Fingers turn, push and pull this grip on a retracting M3 thumbscrew, two to a transceiver and 20,000 a year. In mm outward from the panel face, with the screw retracted, a fixed sleeve of 5.2 diameter ends in a 5.7 stop from 10.4 to 11.1, and the screw's knurled head, 6.2 in diameter, lies from 16 to 18; the whole screw moves 4.9 inward, toward an ear whose front is at 2.5. The grip must carry a 40 N pull to the sleeve's stop, hold the head against a 2 N spring, and stay within 5.5 of the screw's axis and 22 of the panel.

The pull should bypass the screw, so the knob has its own lip. Its 5.4 mm bore clears the sleeve and hooks behind the 5.7 mm stop: 40 N on a ring of 2.6 mm² is 15 MPa.

Free-cutting brass, C360, is turned, knurled and bored from bar in one chucking, because every bore opens from the outer end. The sleeve drops in there through the 5.9 mm bore. The head then presses into a 6.1 mm seat, 0.1 mm tight, down to a step at 16 mm, behind a small lead-in.

The grip is 8 mm in diameter with 30 straight grooves from 10.5 to 18 mm, and a 7 mm skirt reaches down to 9 mm. Pushed home, it still clears the ear by 1.6 mm. Nickel plating finishes it.

The model, in CadQuery:

```python
"""Knob."""

import cadquery as cq

EDGE = 0.25
KNOB_D, KNOB_START, KNOB_END, SKIRT_D, SKIRT_L, KNOB_CHAMFER = 8, 9, 18, 7, 1.5, 0.5
KNURLS = 30
KNURL_DEPTH = 0.25
HEAD_SEAT = 6.1
KNOB_BORE = 5.9
LIP_BORE = 5.4
LIP_L = 1.4
SCREW_L = 16


def turned(*outline):
    """A body of revolution about z, from (diameter, z) corners."""
    return (
        cq.Workplane("XZ")
        .polyline([(d / 2, z) for d, z in outline])
        .close()
        .revolve(360, (0, 0, 0), (0, 1, 0))
    )


knurl_start = KNOB_START + SKIRT_L
knob = turned(
    (LIP_BORE, KNOB_START),
    (SKIRT_D - 2 * KNOB_CHAMFER, KNOB_START),
    (SKIRT_D, KNOB_START + KNOB_CHAMFER),
    (SKIRT_D, knurl_start),
    (KNOB_D, knurl_start + KNOB_CHAMFER),
    (KNOB_D, KNOB_END - KNOB_CHAMFER),
    (KNOB_D - 2 * KNOB_CHAMFER, KNOB_END),
    (HEAD_SEAT + 2 * EDGE, KNOB_END),
    (HEAD_SEAT, KNOB_END - EDGE),
    (HEAD_SEAT, SCREW_L),
    (KNOB_BORE, SCREW_L),
    (KNOB_BORE, KNOB_START + LIP_L),
    (LIP_BORE, KNOB_START + LIP_L),
)
knurls = (
    cq.Workplane("XY", origin=(0, 0, knurl_start))
    .polarArray(KNOB_D / 2, 0, 360, KNURLS)
    .polygon(4, 2 * KNURL_DEPTH)
    .extrude(KNOB_END - knurl_start)
)

result = knob.cut(knurls)
```
